Inside a vacuum lock, a 150 mm wafer cassette stands on a small platform that a rod raises and lowers slot by slot. The cassette rests on its H-bar end (SEMI E1), for which allow a seat of 179 × 160 mm with room for the bar, 140 × 7 mm and 2.5 mm deep. Loaded, it weighs 1.2 kg. The rod is 20 mm thick, with two flats, facing the cavity's sides, 13.94 mm apart over its top 9 mm and an M6 thread in its end; the seat must lie 10 mm above that end. The cassette must not turn, or the robot will miss the wafers. The cavity is 340 mm wide and 250 mm deep, with the rod in the middle. It has to be clean, bare and free of dust traps, and 24 are needed each year.

Position matters here, not strength. Milling from 6061 gives bare, clean metal, and the seat and the rod's key can be held true to each other.

The plate is 186 × 200 mm, which leaves 25 mm to the cavity at front and back. A 3 mm rim round the 179 × 160 mm seat locates the cassette, and a slot 2.5 mm deep takes the H-bar.

Below, a 40 mm boss, 8 mm high, is cut through by a 14 mm slot that slides over the rod's flats with 0.06 mm of play. The flats stop the table turning, so one central M6 screw is enough. It must be a button head (ISO 7380), 3.3 mm high. Its head sits in an 11 mm counterbore, 6.2 mm deep, clear of the cassette, with 3.8 mm of metal left beneath it. That puts its top 0.4 mm below the floor of the H-bar's slot; a cap head, 6 mm high, would stand 2.3 mm into the slot and lift the cassette.

The part in OpenSCAD (millimetres):

```openscad
// Cassette table.

$fn = 96;

M6_CLEAR = 6.6;
TABLE_W = 186;
TABLE_D = 200;
TABLE_T = 10;
// for the H-bar end of a 150 mm cassette, SEMI E1
NEST = [179, 160, 8.5];  // width, depth, corner radius
NEST_DEPTH = 3;
H_BAR = [140, 7, 3.4];
H_BAR_DEPTH = 2.5;
LIFT_ROD = 20;
LIFT_FLATS = 14;
TABLE_HUB = 8;
HEAD_D = 11;
HEAD_DEPTH = 6.2;
eps = 0.01;

module rounded(wide, high, radius) {
    offset(r = radius)
        square([wide - 2 * radius, high - 2 * radius], center = true);
}

module prism(size, start, end) {
    translate([0, 0, start])
        linear_extrude(end - start)
            rounded(size[0], size[1], size[2]);
}

module hole(diameter, start, end) {
    translate([0, 0, start])
        cylinder(d = diameter, h = end - start);
}

module hub() {
    translate([0, 0, -TABLE_T - TABLE_HUB])
        linear_extrude(TABLE_HUB + eps)
            difference() {
                circle(r = LIFT_ROD);
                // keyed on the rod's flats
                square([LIFT_FLATS, 2 * LIFT_ROD + 2], center = true);
            }
}

module cassette_table() {
    difference() {
        prism([TABLE_W, TABLE_D, 6], -TABLE_T, NEST_DEPTH);
        prism(NEST, 0, NEST_DEPTH + eps);
        prism(H_BAR, -H_BAR_DEPTH, eps);
        hole(M6_CLEAR, -TABLE_T - eps, eps);
        hole(HEAD_D, -HEAD_DEPTH, eps);
    }
    hub();
}

cassette_table();
```
